- Visible cover for the front of a robot's shin, from the ankle up to z = 128 mm.
- Datum: ankle axis along x at the origin; front is -y, z up.
- Frame: outer faces at x = ±55, with M3 threads at y = -14, z = 82 and 114. At z = 121 the frame reaches forward to y = -27.
- Ankle drive: 142 mm across, with a 110 mm output that leaves sideways on the axis.
- The ankle turns inside a fork whose opening is 150 mm wide and has a radius of 80 mm about the axis. It leans the shin forward by up to 75°; the fork's front edge lies at z = -68.
- Meets a rear cover at y = 0. An upper cover is glued on at z = 128, where the outline is 125 mm wide and 52 mm to the front, its front corners bevelled at 45° about 62 mm from the centre line.
- Gets knocks from trolleys and is wiped down daily.
- Made 50 times a year.

Fifty a year can't repay a mould for a shape like this, so it is sintered from PA12 and painted, with a 2.5 mm wall.

Round the ankle the shell is 136 mm wide with a radius of 77 mm. With the shin upright, that leaves 7 mm a side and 3 mm in front to the fork, and 3.5 mm inside to the drive. Just above the axis the front comes in to 74 mm at z = 25 (in `SHIN_ROWS`). With 76 mm there, the shell would stand 79.5 mm from the axis at z = 23, and at the full lean of 75° it would pass the fork's front edge with only about 0.5 mm to spare. Two sintered and painted covers can be out by more than that, and would rub. The 74 mm leave about 2 mm. A 113 mm opening gives the turning output 1.5 mm all round. Above the ankle the shell narrows to the given outline. The bevelled corners still clear the frame's front edge by about 1.5 mm.

Four bosses of 9.6 mm run from the wall in to the frame's faces. Their screw heads sink until 2 mm of plastic is left under them, so the heads lie below the surface and the wall isn't pulled inward.

At the top, the inner half of the wall runs on by 6 mm as a tongue. It lines up the upper cover and gives the glue an area to hold.

The part in CadQuery (millimetres):

```python
"""Shin lower front cover."""

import math
import cadquery as cq

WALL, THIN, SEAM = 2.5, 2, 0.15  # the cover's wall, the plastic under a screw's head, half a seam
CLEAR, SINK = 3.4, 6.2  # M3
LAP, GLUE_GAP = 6, 0.1  # the half lap of a cover that is glued from two prints
RING = 8  # thickness of the link's ring
FLANGE = 110  # diameter of the drive's output
PLATE_X = 47  # inner face of the shin's and the pelvis's plates
SHIN_SEAM = 128
SHIN_SCREWS = [(-14, 82), (-14, 114)]
# At z = 25 the front is drawn in, to pass the fork's front edge at full lean.
SHIN_ROWS = [(-77, -68, 68, -77, 77, 8.5, 0), (25, -67.5, 67.5, -74, 76, 7.5, 0), (80, -63.5, 63.5, -57, 59, 5, 0), (121, -62.5, 62.5, -52, 54, 4.5, 0), (200, -65.5, 65.5, -62, 54, 4.5, 0),
             (280, -67.5, 67.5, -79, 67, 5, 0), (345, -68, 68, -87, 85, 6, 0), (458, -68, 68, -88, 88, 6, 0)]
SHIN_FACET = [(5, 101), (40, 85), (80, 69), (121, 62), (200, 70), (280, 84), (345, 98), (390, 110)]  # height, distance of the corner facets from the axis


def section(x, y0, y1, z0, z1, n, mid):
    """The front half of the outline at height x: y0 to y1 wide at depth mid, z0 at the front. n: 2 an ellipse, 6 nearly square."""
    y, half, high = (y0 + y1) / 2, (y1 - y0) / 2, z0 - mid
    turns = [k * math.pi / 400 for k in range(401)]
    rise = [abs(math.sin(t)) ** (2 / n) if 0 < k < 400 else 0 for k, t in enumerate(turns)]
    fine = [(y + half * math.copysign(abs(math.cos(t)) ** (2 / n), math.cos(t)), mid + high * r) for t, r in zip(turns, rise)]
    run = [0]
    for a, b in zip(fine, fine[1:]):
        run.append(run[-1] + math.dist(a, b))
    between = []
    for k in range(1, 12):
        s = run[-1] * k / 12
        i = sum(r <= s for r in run) - 1
        between.append([a + (b - a) * (s - run[i]) / (run[i + 1] - run[i]) for a, b in zip(fine[i], fine[i + 1])])
    ways = [cq.Vector(0, math.copysign(run[-1] / 12, way * high), 0) for way in (1, -1)]
    curve = cq.Edge.makeSpline([cq.Vector(*p, x) for p in (fine[0], *between, fine[-1])], ways, parameters=list(range(13)), scale=False)
    return cq.Wire.assembleEdges([curve, cq.Edge.makeLine(cq.Vector(y0, mid, x), cq.Vector(y1, mid, x))])


def rounded(row, depth):
    """Rows that close an end over depth, as a barrel."""
    x, y0, y1, z0, z1, n, mid = row
    y, out = (y0 + y1) / 2, []
    for f in (0.12, 0.2, 0.3, 0.4, 0.5, 0.6, 0.7, 0.8, 0.87, 0.93, 0.97, 0.99, 1):
        across = 1 - 0.1 * (1 - f) ** 2
        out.append((x + depth * (1 - math.sqrt(1 - f * f)), y + (y0 - y) * across, y + (y1 - y) * across, mid + (z0 - mid) * f, mid + (z1 - mid) * f, n, mid))
    return out


def even(rows):
    """Rows at even steps, on curves that pass through the given ones and never overshoot them."""
    steps = [math.hypot(b[0] - a[0], max(abs(v - u) for u, v in zip(a[1:5], b[1:5]))) for a, b in zip(rows, rows[1:])]
    rates = [[(v - u) / h for u, v in zip(a, b)] for a, b, h in zip(rows, rows[1:], steps)]
    slopes = [rates[0], *([2 * p * q / (p + q) if p * q > 0 else 0 for p, q in zip(a, b)] for a, b in zip(rates, rates[1:])), rates[-1]]
    out, count = [], min(max(round(sum(steps) / 12), 20), 48)
    for i in range(count):
        s, k = i * sum(steps) / (count - 1), 0
        while k < len(steps) - 1 and s > steps[k]:
            s, k = s - steps[k], k + 1
        t, h = s / steps[k], steps[k]
        out.append([(1 + 2 * t) * (1 - t) ** 2 * a + t * (1 - t) ** 2 * h * p + t * t * (3 - 2 * t) * b + t * t * (t - 1) * h * q
                    for a, b, p, q in zip(rows[k], rows[k + 1], slopes[k], slopes[k + 1])])
    return out


def inset(rows, wall):
    """The rows of the surface that lies a wall further in."""
    out = []
    for k, r in enumerate(rows):
        a, b = rows[max(k - 1, 0)], rows[min(k + 1, len(rows) - 1)]
        leans = [math.atan((b[i] - a[i]) / (b[0] - a[0]) * (-1 if i % 2 else 1)) for i in range(1, 5)]
        steepest = max(leans, key=abs)
        shift = wall * math.sin(steepest)
        across = [(wall - shift * math.sin(lean)) / math.cos(lean) for lean in leans]
        out.append((r[0] + shift, *(r[i + 1] + across[i] * (-1 if i % 2 else 1) for i in range(4)), *r[5:]))
    return out


def shin_body(wall):
    """The front half of the shin. With a wall it is the room inside."""
    first, *middle, last = inset(SHIN_ROWS, wall)
    start = rounded((first[0] + wall, *first[1:]), 77 - wall)
    end = rounded((last[0] - wall, *last[1:]), wall - 88)
    part = 1 if wall else -SEAM
    rows = even([*start, *middle, *end[::-1]])
    solid = cq.Solid.makeLoft([section(*r[:6], r[6] + part) for r in rows])

    corner = (
        cq.Workplane("XZ", origin=(0, 60, 0))
        .spline([(d - wall, z) for z, d in SHIN_FACET])
        .lineTo(150, SHIN_FACET[-1][0])
        .lineTo(150, SHIN_FACET[0][0])
        .close()
        .extrude(120)
    )
    return (
        cq.Workplane(obj=solid)
        .cut(corner.rotate((0, 0, 0), (0, 0, 1), -45))
        .cut(corner.rotate((0, 0, 0), (0, 0, 1), -135))
    )


def side_rods(d, start):
    """Rods at the screws, from x = start outward, on both sides."""
    rods = cq.Workplane("YZ", origin=(start, 0, 0)).pushPoints(SHIN_SCREWS).circle(d / 2).extrude(200 - start)
    return rods.union(rods.mirror("YZ"))


face = PLATE_X + RING

# Leaves bosses in the cover's room, from the frame's face out to the wall.
room = shin_body(WALL).cut(side_rods(3.2 * 3, face))

# The inner half of the wall runs on as a tongue.
lap = (
    cq.Workplane("XY", origin=(0, 0, SHIN_SEAM - 1))
    .rect(600, 600)
    .extrude(LAP + 1)
    .intersect(shin_body((WALL + GLUE_GAP) / 2))
)
waste = cq.Workplane("XY", origin=(0, 0, SHIN_SEAM)).rect(800, 800).extrude(600).cut(lap)

result = (
    shin_body(0)
    .cut(room)
    .cut(waste)
    .cut(cq.Workplane("YZ", origin=(-80, 0, 0)).circle((FLANGE + 3) / 2).extrude(160))
    .cut(side_rods(CLEAR, face))
    .cut(side_rods(SINK, face + THIN))
)
```
